Design a servo's lid, 200,000 a year, which steadies the shafts and carries the servo on its mount. In mm from the centre of the servo's bottom face, x toward the cable, it meets a 40 x 20 body at z 25, whose rim, 37.7 x 17.7 and up to z 26.5, centres it; there four 2 mm thread-forming screws enter at x ±17.6, y ±7.6 and end at z 31.3; the mounting face is at z 28.4, with 4.4 mm grommets on 49 x 10. Inside, 1.46 mm pins end at x -10.6, z 37.2 and x -1, z 37.1, over gears that end at z 35.7, the first with a 16.2 mm wheel up to z 26.9, the second dished to 34.1, a 10 x 2.5 ball bearing sits at x 10.25 from z 36.7 under 210 N, a 5.9 mm spline passes out to a horn hub at z 40.9, the largest wheel is 17.3 across up to z 32.3, and its 30 degree tab, radius 7.3 up to z 35.1, must stop at ±100 degrees from the cable direction against 0.80 N m. A 10.4 x 15.4 label lies on the roof at x -7.6.

The lid takes the bearing's side load and passes it to the mount, so tabs, bearing seat and pin sockets are one moulding in glass-filled PA6. One core forms the seat and both sockets, which fixes their centres in the tool.

The bearing seat is 9.96 mm for a 0.04 press and ends in a shoulder that touches only the outer ring. A low cone outside gives the seat its wall. The sockets are 1.5 mm, so the pins slip in, 1.3 and 2.8 mm deep.

Walls are 1.1 mm. The end wall is scooped to 17.8 mm for the big wheel, which leaves about 0.2 a side after draft. Two ribs, 2.2 mm thick and tied to roof and wall, stop the tab; at a 6.4 mm radius they take 125 N.

The tabs are 2.4 mm thick, each with a rib on top and a blend into the end wall. Their holes open outward through 2.8 mm slots, so grommets push in from the end.

CAD program (FreeCAD, mm):

```python
"""Top case."""

import FreeCAD as App
import Part
from FreeCAD import Vector
from math import cos, radians, sin, tan

LENGTH, WIDTH, HEIGHT = 40, 20, 38.1
CORNER = 1.2
DRAFT = 0.5
UPPER_SEAM = 25
BLEND, SMALL_BLEND, INSIDE_R = 0.4, 0.25, 0.3
TOP_WALL = 1.1
FIT = 0.06  # added across the screws' pilot holes, which taper with the draft
LEAD_IN = 0.3
PRESS = 0.04
SCREW_X, SCREW_Y = 17.6, 7.6
TOP_POST_R = 1.85
SCREW_PILOT = 1.6
SCREW_PILOT_TOPS = (32.7, 35.1)
SHOULDER_LOW, SHOULDER, SHOULDER_KNEE = 33.6, 37.5, -1.5
NOSE_X, NOSE_Z = 16.2, 35.2  # chamfer at the cable end
EDGE_R, KNEE_R = 0.6, 1.2
CEILING, PAD_CEILING, PAD_ROOM_W, PAD_ROOM_X = 36.5, 36.9, 14.8, (2, 15)
PAD_W, PAD_R, PAD_FOOT_Z = 16.8, 0.8, 34
LABEL_PAD = (-16.5, -13.9, -1.7)  # foot and top of its leaning end, and its other end
LABEL_X = -7.6
LABEL_L = 10.4
LABEL_W = 15.4
LABEL_RECESS = 0.2
OUTPUT_PAD = (0.2, 17.6, 20)  # its inner end, then top and foot of its leaning end
PAD_NOTCH_R, PIN_CAP_R, PIN_CAP_TOP = 3.1, 2.4, 37.8
BOSS_D, BOSS_STEP_D, BOSS_STEP, BOSS_RING_D, BOSS_TOP, BOSS_HOLE = 13.6, 11, 40.1, 9.8, 40.5, 6.5
TAB_SPAN, TAB_W, TAB_LOW, TAB_TOP, TAB_R = 54.6, 18, 28.4, 30.8, 1
MOUNT_X, MOUNT_Y, MOUNT_D, MOUNT_SLOT = 49, 10, 4.4, 2.8  # standard servo mounting, for rubber grommets
TAB_RIB_SPAN, TAB_RIB_W, TAB_RIB_H, TAB_BLEND = 49.2, 1.5, 1.2, 0.6
STAGES = [(9, 51, 0.3, 20, 9, 0.45, (0, 0.05)),
          (10, 45, 0.35, 25, 9.6, 0.3, (0, 0.05)),
          (10, 32, 0.45, 25, 9.6, 0.4, (0.01, 0.04)),
          (10, 27, 0.6, 25, 11.25, 0.35, (0.03, 0.03))]
CENTRES = [stage[4] for stage in STAGES]
OUTPUT_X = 10.25
MIDDLE_X = OUTPUT_X - CENTRES[3]
SHORT_PIN_X = MIDDLE_X - CENTRES[1]
TRAVEL = 100
WHEEL_2_Z, PINION_2_Z = (24.9, 26.9), (32.2, 35.7)
WHEEL_4_Z = (27.2, 32.3)
END_PLAY = 0.2
PIN_HOLE = 1.5
SOCKET_LEAD_IN = 0.15
LONG_PIN_Z = (22, 37.1)
LONG_BOSS_D = 3.8
SHORT_PIN_Z = (26.1, 37.2)
SHORT_BOSS_D = 3.4
PIN_END_ROOM = 0.1
DISH_3_FLOOR = 34.1
ROOM_2_D = 16.8
ROOM_4_D = 17.8
STOP_ANGLE = 30
STOP_RIB_R, STOP_RIB_T, STOP_LOW = (5.4, 10.4), 2.2, 33  # ribs in the top case, tied to roof and wall
BEARING_D = 10
BEARING_W = 2.5
BEARING_Z = 36.7
BEARING_RING = 0.6
TOP_SOCKETS = [(SHORT_PIN_X, SHORT_BOSS_D, PINION_2_Z[1] + END_PLAY, SHORT_PIN_Z[1] + PIN_END_ROOM, SOCKET_LEAD_IN),  # x, boss, mouth, floor, lead-in
               (MIDDLE_X, LONG_BOSS_D, DISH_3_FLOOR + END_PLAY, LONG_PIN_Z[1] + PIN_END_ROOM, LEAD_IN)]
SIDES = (-1, 1)


def lean(height):
    """How far a drafted wall leans over that height."""
    return height * tan(radians(DRAFT))


def rounded(length, width, radius, x=0.0):
    """A rounded rectangle in plan, as its corners: centre x and y, radius, start angle and turn."""
    dx, dy = length / 2 - radius, width / 2 - radius
    return [(x + dx, dy, radius, 0, 90), (x - dx, dy, radius, 90, 90),
            (x - dx, -dy, radius, 180, 90), (x + dx, -dy, radius, 270, 90)]


def corner_points(corner, z, inset=0.0):
    """Start, middle and end of a corner's arc, with the outline moved inward by the inset."""
    x, y, radius, start, turn = corner
    r = radius - inset if turn > 0 else radius + inset
    return [Vector(x + r * cos(radians(a)), y + r * sin(radians(a)), z) for a in (start, start + turn / 2, start + turn)]


def outline(corners, z, inset=0.0):
    """The closed wire through those corners at that height."""
    arcs = [corner_points(corner, z, inset) for corner in corners]
    edges = []
    for arc, following in zip(arcs, arcs[1:] + arcs[:1]):
        edges.append(Part.Arc(*arc).toShape())
        edges.append(Part.LineSegment(arc[2], following[0]).toShape())
    return Part.Wire(edges)


def drafted(corners, root, tip, angle=DRAFT):
    """An outline extruded from one height to another, narrowing toward its tip by the draft angle."""
    inset = abs(tip - root) * tan(radians(angle))
    feet = [corner_points(corner, root) for corner in corners]
    tops = [corner_points(corner, tip, inset) for corner in corners]
    faces = [Part.Face(outline(corners, root)), Part.Face(outline(corners, tip, inset))]
    for i, (x, y, radius, start, turn) in enumerate(corners):
        side = Part.LineSegment(feet[i][0], tops[i][0]).toShape()
        faces.append(side.revolve(Vector(x, y, 0), Vector(0, 0, turn), abs(turn)))
        wall = [feet[i - 1][2], feet[i][0], tops[i][0], tops[i - 1][2], feet[i - 1][2]]
        faces.append(Part.Face(Part.makePolygon(wall)))
    return Part.makeSolid(Part.makeShell(faces))


def edges_at(body, z):
    """The edges centred at that height."""
    return [e for e in body.Edges if abs(e.CenterOfMass.z - z) < 0.01]


def circles(body, diameter, z):
    """The round edges of that diameter at that height."""
    return [e for e in edges_at(body, z) if isinstance(e.Curve, Part.Circle) and abs(2 * e.Curve.Radius - diameter) < 0.1]


def turned(*points, seam=1):
    """A solid of revolution about Z through (radius, height) points, with its seam on that side along X."""
    corners = [Vector(seam * r, 0, z) for r, z in points]
    return Part.Face(Part.makePolygon(corners + corners[:1])).revolve(Vector(0, 0, 0), Vector(0, 0, 1), 360)


def peg(diameter, root, tip, mouth=0.0, seam=1):
    """A drafted round boss or core pin from its root to its tip; mouth flares the root, as the lead-in of a hole."""
    r, way = diameter / 2, 1 if tip > root else -1
    flare = [(r + mouth, root), (r, root + way * mouth)] if mouth else [(r, root)]
    return turned((0, root), *flare, (r - lean(abs(tip - root)), tip), (0, tip), seam=seam)


def socket(diameter, mouth, floor, lead_in=LEAD_IN):
    """A parallel seat with a lead-in at its mouth."""
    r, way = diameter / 2, 1 if floor > mouth else -1
    return turned((0, mouth), (r + lead_in, mouth), (r, mouth + way * lead_in), (r, floor), (0, floor))


def between_posts(length, width, post, corner=BLEND):
    """The inside of the case in plan: a rectangle less the four screw posts."""
    x, y = length / 2 - corner, width / 2 - corner
    post_x, post_y = SCREW_X - post - corner, SCREW_Y - post - corner
    half = [(x, post_y, corner, 0, 90), (SCREW_X, SCREW_Y, post, 270, -90), (post_x, y, corner, 0, 90),
            (-post_x, y, corner, 90, 90), (-SCREW_X, SCREW_Y, post, 360, -90), (-x, post_y, corner, 90, 90)]
    return half + [(-cx, -cy, r, start + 180, turn) for cx, cy, r, start, turn in half]


def gear_room():
    """The inside of the top case at the upper seam, in plan."""
    shrink = 2 * (TOP_WALL + lean(TAB_LOW - UPPER_SEAM))
    return between_posts(LENGTH - shrink, WIDTH - shrink, TOP_POST_R)


def roof_line(inset=0.0):
    """The top case from the side, less its pads; with an inset, the room under that roof."""
    slope, nose = (SHOULDER - SHOULDER_LOW) / (SHOULDER_KNEE + LENGTH / 2), (SHOULDER - NOSE_Z) / (LENGTH / 2 - NOSE_X)
    end = LENGTH / 2 + 1
    points = [(-end, UPPER_SEAM), (end, UPPER_SEAM), (end, NOSE_Z - nose - inset), (NOSE_X - inset / 2, SHOULDER - inset),
              (SHOULDER_KNEE, SHOULDER - inset), (-end, SHOULDER_LOW - slope - inset), (-end, UPPER_SEAM)]
    side = Part.Face(Part.makePolygon([Vector(x, -WIDTH, z) for x, z in points]))
    return side.extrude(Vector(0, 2 * WIDTH, 0))


def pad(foot, top, radius=PAD_R, width=PAD_W, low=PAD_FOOT_Z, high=HEIGHT):
    """A raised pad with leaning ends: foot and top are each from and to along X."""
    sections = [outline(rounded(end - start, wide, radius, (start + end) / 2), z)
                for z, (start, end), wide in ((low, foot, width + 0.3), (high, top, width))]
    return Part.makeLoft(sections, True, True)


def pad_foot(body, foot):
    """The edges along which the pad with that foot meets the roof."""
    edges = []
    for e in body.Edges:
        box = e.BoundBox
        if (box.XMin > foot[0] and box.XMax < foot[1] and max(-box.YMin, box.YMax) < PAD_W / 2 + 0.3
                and box.ZMin > PAD_FOOT_Z and box.ZMax < SHOULDER + 0.1):
            edges.append(e)
    return edges


def top_room():
    """All that the gears take up in the top case."""
    room = drafted(gear_room(), UPPER_SEAM, CEILING)
    room = room.common(roof_line(SHOULDER - CEILING))
    room = room.makeFillet(INSIDE_R, [e for e in room.Edges if e.BoundBox.ZMin > TAB_TOP and e.BoundBox.YLength < WIDTH - 3 * TOP_WALL])
    room = room.fuse(pad((LABEL_PAD[0] + 1, 0), (LABEL_PAD[1] - 0.2, 0), BLEND, PAD_ROOM_W, PAD_FOOT_Z - 1, CEILING)).removeSplitter()
    # The end walls are scooped for the wheels' teeth
    for x, diameter, wheel, seam in ((SHORT_PIN_X, ROOM_2_D, WHEEL_2_Z, 1), (OUTPUT_X, ROOM_4_D, WHEEL_4_Z, -1)):
        scoop = peg(diameter, UPPER_SEAM, wheel[1] + 3 * END_PLAY, seam=seam)
        room = room.fuse(scoop.translated(Vector(x, 0, 0))).removeSplitter()
    # The output pad is cored out round the bearing's seat
    depth = PAD_CEILING - CEILING
    core = drafted(rounded(PAD_ROOM_X[1] - PAD_ROOM_X[0], PAD_ROOM_W, PAD_R, sum(PAD_ROOM_X) / 2), CEILING, PAD_CEILING, 5)
    seat_r = BEARING_D / 2 + TOP_WALL
    core = core.cut(Part.makeCone(seat_r, seat_r + depth * tan(radians(5)), depth, Vector(OUTPUT_X, 0, CEILING)))
    return room.fuse(core).removeSplitter()


def mounting_tabs():
    """Both tabs with their ribs and slotted holes, blended into the end walls."""
    thickness = TAB_TOP - TAB_LOW
    tabs = drafted(rounded(TAB_SPAN, TAB_W, TAB_R), TAB_LOW, TAB_TOP)
    holes = []
    for s in SIDES:
        y = s * MOUNT_Y / 2
        holes.append(Part.makeCylinder(MOUNT_D / 2, thickness, Vector(MOUNT_X / 2, y, TAB_LOW)))
        holes.append(Part.makeBox(TAB_SPAN - MOUNT_X, MOUNT_SLOT, thickness, Vector(MOUNT_X / 2, y - MOUNT_SLOT / 2, TAB_LOW)))
    holes += [hole.rotated(Vector(0, 0, 0), Vector(0, 0, 1), 180) for hole in holes]
    for hole in holes:
        tabs = tabs.cut(hole)
    tabs = tabs.makeFillet(SMALL_BLEND, [e for e in tabs.Edges if e.BoundBox.ZLength > thickness / 2
                                         and abs(e.CenterOfMass.x) > TAB_SPAN / 2 - 0.1 and abs(e.CenterOfMass.y) < TAB_W / 2 - 1.5])
    rib_r = TAB_RIB_W / 2
    rib_x = TAB_RIB_SPAN / 2 - rib_r
    rib = drafted([(rib_x, 0, rib_r, -90, 180), (-rib_x, 0, rib_r, 90, 180)], TAB_TOP, TAB_TOP + TAB_RIB_H, 5)
    tabs = tabs.fuse(rib).removeSplitter()
    tabs = tabs.makeFillet(SMALL_BLEND, edges_at(tabs, TAB_TOP + TAB_RIB_H))
    tabs = tabs.makeFillet(TAB_BLEND, [e for e in edges_at(tabs, TAB_TOP)
                                       if abs(e.CenterOfMass.y) < TAB_RIB_W and abs(e.CenterOfMass.x) < TAB_SPAN / 2 - 1])
    y, c = TAB_W / 2 - 0.1, cos(radians(45))
    for z, rise in ((TAB_TOP, TAB_BLEND), (TAB_LOW, -SMALL_BLEND)):
        r = abs(rise)
        toe = LENGTH / 2 - lean(abs(z + rise - TAB_LOW)) + r
        left, right = [[Vector(s * toe, -y, z), Vector(s * (toe - r * c), -y, z + rise * (1 - c)), Vector(s * (toe - r), -y, z + rise)]
                       for s in SIDES]
        profile = Part.Wire([Part.LineSegment(left[0], right[0]).toShape(), Part.Arc(*right).toShape(),
                             Part.LineSegment(right[2], left[2]).toShape(), Part.Arc(*left[::-1]).toShape()])
        tabs = tabs.fuse(Part.Face(profile).extrude(Vector(0, 2 * y, 0))).removeSplitter()
    return tabs


case = drafted(rounded(LENGTH, WIDTH, CORNER), TAB_LOW, HEIGHT)
roof = roof_line()
roof = roof.makeFillet(KNEE_R, [e for e in edges_at(roof, SHOULDER) if e.BoundBox.YLength > WIDTH])
case = case.common(roof)
case = case.makeFillet(EDGE_R, [e for e in case.Edges if e.BoundBox.ZMin > TAB_TOP and e.BoundBox.YLength < WIDTH - 1])
case = case.fuse(drafted(rounded(LENGTH, WIDTH, CORNER), TAB_LOW, UPPER_SEAM)).removeSplitter()

# Label pad, output pad with its notch, and the cap over the long pin
label_foot = (LABEL_PAD[0], LABEL_PAD[2] + 0.3)
label_pad = pad(label_foot, LABEL_PAD[1:])
label_pad = label_pad.makeFillet(SMALL_BLEND, edges_at(label_pad, HEIGHT))
case = case.fuse(label_pad).removeSplitter()
case = case.makeFillet(SMALL_BLEND, pad_foot(case, label_foot))

output_foot = (OUTPUT_PAD[0] - 0.3, OUTPUT_PAD[2] - 0.3)
output_pad = pad(output_foot, OUTPUT_PAD[:2])
output_pad = output_pad.cut(peg(2 * PAD_NOTCH_R, HEIGHT, PAD_FOOT_Z, seam=-1).translated(Vector(MIDDLE_X, 0, 0)))
output_pad = output_pad.makeFillet(BLEND, [e for e in output_pad.Edges if e.BoundBox.ZLength > 1 and abs(e.CenterOfMass.y) < PAD_NOTCH_R + 1])
output_pad = output_pad.makeFillet(SMALL_BLEND, edges_at(output_pad, HEIGHT))
case = case.fuse(output_pad).removeSplitter()
case = case.makeFillet(SMALL_BLEND, pad_foot(case, output_foot))

pin_cap = turned((0, CEILING), (PIN_CAP_R, CEILING), (PIN_CAP_R, SHOULDER), (PIN_CAP_R - LEAD_IN, PIN_CAP_TOP), (0, PIN_CAP_TOP), seam=-1)
case = case.fuse(pin_cap.translated(Vector(MIDDLE_X, 0, 0))).removeSplitter()
case = case.cut(Part.makeBox(LABEL_L + 0.2, LABEL_W + 0.2, LABEL_RECESS,
                             Vector(LABEL_X - LABEL_L / 2 - 0.1, -LABEL_W / 2 - 0.1, HEIGHT - LABEL_RECESS)))

# The cone that houses the ball bearing, with a raised ring round the shaft
output = Vector(OUTPUT_X, 0, 0)
boss = turned((0, HEIGHT), (BOSS_D / 2, HEIGHT), (BOSS_STEP_D / 2, BOSS_STEP), (0, BOSS_STEP))
case = case.fuse(boss.translated(output)).removeSplitter()
case = case.fuse(peg(BOSS_RING_D, BOSS_STEP, BOSS_TOP).translated(output)).removeSplitter()
case = case.makeFillet(SMALL_BLEND, circles(case, BOSS_RING_D, BOSS_TOP) + circles(case, BOSS_STEP_D, BOSS_STEP) + circles(case, BOSS_D, HEIGHT))
case = case.fuse(mounting_tabs()).removeSplitter()
case = case.cut(top_room())

# Two ribs stop the output gear's tab
for side, low_y in ((1, 0), (-1, -STOP_RIB_T)):
    stop = Part.makeBox(STOP_RIB_R[1] - STOP_RIB_R[0], STOP_RIB_T, PAD_CEILING - STOP_LOW, Vector(STOP_RIB_R[0], low_y, STOP_LOW))
    stop = stop.rotated(Vector(0, 0, 0), Vector(0, 0, 1), side * (TRAVEL + STOP_ANGLE / 2))
    case = case.fuse(stop.translated(output)).removeSplitter()

# Sockets for the pins, the bearing's seat and the screws' pilot holes
for x, boss_d, mouth, floor, lead_in in TOP_SOCKETS:
    case = case.fuse(peg(boss_d, CEILING, mouth).translated(Vector(x, 0, 0))).removeSplitter()
    case = case.cut(socket(PIN_HOLE, mouth, floor, lead_in).translated(Vector(x, 0, 0)))
case = case.cut(socket(BEARING_D - PRESS, CEILING, BEARING_Z + BEARING_W).translated(output))
case = case.cut(peg(BEARING_D - 2 * BEARING_RING, BEARING_Z, BEARING_Z + BEARING_W + LEAD_IN).translated(output))
case = case.cut(peg(BOSS_HOLE, BEARING_Z, BOSS_TOP).translated(output))
for end, top in zip(SIDES, SCREW_PILOT_TOPS):
    for s in SIDES:
        case = case.cut(peg(SCREW_PILOT + FIT, UPPER_SEAM, top, LEAD_IN).translated(Vector(end * SCREW_X, s * SCREW_Y, 0)))

result = case
Part.show(result)
```
